The main shaft of a drilling rig's rotary head turns the rods, carries them, and leads flushing air down to them.

Heights are from the gearbox's underside:

- Taper roller bearings, bore 65: at 2 to 25 and 99.5 to 122.5, the lower one taking the pull.
- Gear wheel: bore 70.00, from 32 to 92, with a 20 x 12 x 50 key.
- Shaft seals on 65 mm outside both bearings.
- Top at 142: socket for a pressed-in air pipe, 32.04 mm, 25 long.
- Rod adapter below: hexagon socket 55.15 across flats from -20 to -66, then a 50 mm bore with its floor at -115, sealed by a 45 x 3 O-ring. Three screws with 12 mm dogs enter 8 mm into alternate flats at -47.
- 4,800 Nm both ways, 39 kN pull, up to 38 kN push, air at 25 bar through at least 20 mm.
- 25 a year.

Torque enters at the wheel and leaves at the adapter; the pull must reach the lower bearing. I turn the shaft from 42CrMo4 bar, 257 long with a 22 mm bore, and grind its seats.

A 78 mm collar between wheel and lower bearing passes the 39 kN to that bearing. The wheel's seat is 70.09, for a shrink fit on the 70.00 bore. The fit must carry the torque: 107 MPa on 11,700 mm2, with a friction of 0.12, holds 150 kN at a radius of 35 mm, or 5.2 kNm. With 0.01 mm less interference it is 4.7 kNm, which is too little, so I grind each seat 0.09 to 0.10 mm over the measured bore of its own wheel. The key only helps. Alone, with 30 mm of straight side bearing 6 mm high, it would see 4,800,000 / (35 x 30 x 6) = 762 MPa, and key steel breaks at some 600. The seat ends 1 mm below the wheel's face, so a spacer can press on the wheel and lead the push to the upper bearing.

Below, a 55 mm hexagon drives in both directions, and a 49.9 mm nose with the O-ring bears on the adapter's floor. The dogs see 39,000 / (3 x 113) = 115 MPa. All six flats have a 12.6 mm hole, so the adapter fits in any position.

The 65 mm journal sees 90 MPa in torsion. The hexagon is weaker where the holes enter it, and I would prove it on a torque test. The corners where the journal meets the collar and the hexagon both pass the full torque. A sharp corner of 0.1 mm at the collar would more than triple the journal's 90 MPa, and 1 mm about doubles it, so each has a radius of 1 mm; the bearing and the adapter clear it. The wheel's seat meets the collar under the same torque, and the wheel leaves no room for a radius. There the collar's face has a round-bottomed groove right beside the seat, 2 mm wide and 1 mm deep. Outside the groove, and without the 40 mm2 that its keyway takes, the wheel still bears on 427 mm2 of the collar, which takes the 38 kN push at 89 MPa.

The model, in CadQuery:

```python
"""Spindle. Heights here are from the ground: the gearbox's underside is at z = HEAD_Z = 2565."""

import math
import cadquery as cq

HEAD_Z = 2565
HEAD_H = 100
HEAD_FLOOR = 25
HEAD_COVER = 25
GEAR_Z = 2597
GEAR_W = 60
JOURNAL = 65
WHEEL_SEAT = 70
SEAL_CAP_T = 18
HEAD_TOP = HEAD_Z + HEAD_H + HEAD_COVER
ADAPTER_TOP = 2545

BORE_THROUGH = 22
KEY_W = 20
WASH_SEAT = 32
WASH_DEPTH = 25
SPINDLE_TOP = HEAD_TOP + SEAL_CAP_T - 1
HEX = 55
HEX_END = ADAPTER_TOP - 46
NOSE_SEAT = 50
NOSE_END = ADAPTER_TOP - 95
NOSE_RING_Z = ADAPTER_TOP - 80
DOG_Z = 2518
DOG_HOLE = 12.6
SHRINK = 0.09
TORQUE_R = 1  # of the corners that pass the torque, and of the groove beside the wheel's seat
FLATS = [30 + 60 * k for k in range(6)]


def make_spindle_blank():
    r, seat, nose_r, corner = JOURNAL / 2 + 0.01, (WHEEL_SEAT + SHRINK) / 2, (NOSE_SEAT - 0.1) / 2, 31
    leg = TORQUE_R * math.tan(math.radians(22.5))
    slant = leg * math.sqrt(0.5)
    return (
        cq.Workplane("XZ")
        .moveTo(BORE_THROUGH / 2, NOSE_END)
        .lineTo(nose_r - 1, NOSE_END)
        .lineTo(nose_r, NOSE_END + 1)
        .lineTo(nose_r, NOSE_RING_Z - 2)
        .lineTo(nose_r - 2.3, NOSE_RING_Z - 2)
        .lineTo(nose_r - 2.3, NOSE_RING_Z + 2)
        .lineTo(nose_r, NOSE_RING_Z + 2)
        .lineTo(nose_r, HEX_END + 1)
        .lineTo(corner - 1, HEX_END + 1)
        .lineTo(corner, HEX_END + 2)
        .lineTo(corner, ADAPTER_TOP + 2 - leg)
        .tangentArcPoint((slant, leg + slant))
        .lineTo(r, ADAPTER_TOP + 2 + r - corner)
        .lineTo(r, HEAD_Z + HEAD_FLOOR - TORQUE_R)
        .tangentArcPoint((TORQUE_R, TORQUE_R))
        .lineTo(39, HEAD_Z + HEAD_FLOOR)
        .lineTo(39, GEAR_Z)
        .lineTo(seat + 2 * TORQUE_R, GEAR_Z)
        .threePointArc((seat + TORQUE_R, GEAR_Z - TORQUE_R), (seat, GEAR_Z))
        .lineTo(seat, GEAR_Z + GEAR_W - 1.5)
        .lineTo(seat - 0.5, GEAR_Z + GEAR_W - 1)
        .lineTo(r, GEAR_Z + GEAR_W - 1)
        .lineTo(r, SPINDLE_TOP - 1.5)
        .lineTo(r - 1.5, SPINDLE_TOP)
        .lineTo(WASH_SEAT / 2 + 0.5, SPINDLE_TOP)
        .lineTo(WASH_SEAT / 2, SPINDLE_TOP - 0.5)
        .lineTo(WASH_SEAT / 2, SPINDLE_TOP - WASH_DEPTH - 1)
        .lineTo(BORE_THROUGH / 2, SPINDLE_TOP - WASH_DEPTH - 1)
        .close()
        .revolve(360, (0, 0, 0), (0, 1, 0))
    )


def make_spindle():
    """The wheel goes on at 150 C, with the spindle chilled in dry ice; the fit carries 5.2 kNm, and is keyed. The hexagon drives the adapter both ways; the nose bears on its floor."""
    spindle = make_spindle_blank()

    # the cutter's rounded corner leaves the radius under the journal
    flat = (
        cq.Workplane("XY", origin=(HEX / 2, 0, HEX_END))
        .box(JOURNAL - HEX / 2, JOURNAL, ADAPTER_TOP + 1 - HEX_END, centered=(False, True, False))
        .edges("<X and >Z")
        .fillet(TORQUE_R)
    )
    for angle in FLATS:
        spindle = spindle.cut(flat.rotate((0, 0, 0), (0, 0, 1), angle))

    keyway = (
        cq.Workplane("YZ", origin=(WHEEL_SEAT / 2 - 7.5, 0, GEAR_Z + 29))
        .slot2D(50, KEY_W, 90)
        .extrude(10)
    )
    spindle = spindle.cut(keyway)

    dog_hole = cq.Workplane("YZ", origin=(HEX / 2, 0, DOG_Z)).circle(DOG_HOLE / 2).extrude(-9)
    for angle in FLATS:
        spindle = spindle.cut(dog_hole.rotate((0, 0, 0), (0, 0, 1), angle))
    return spindle


result = make_spindle()
```
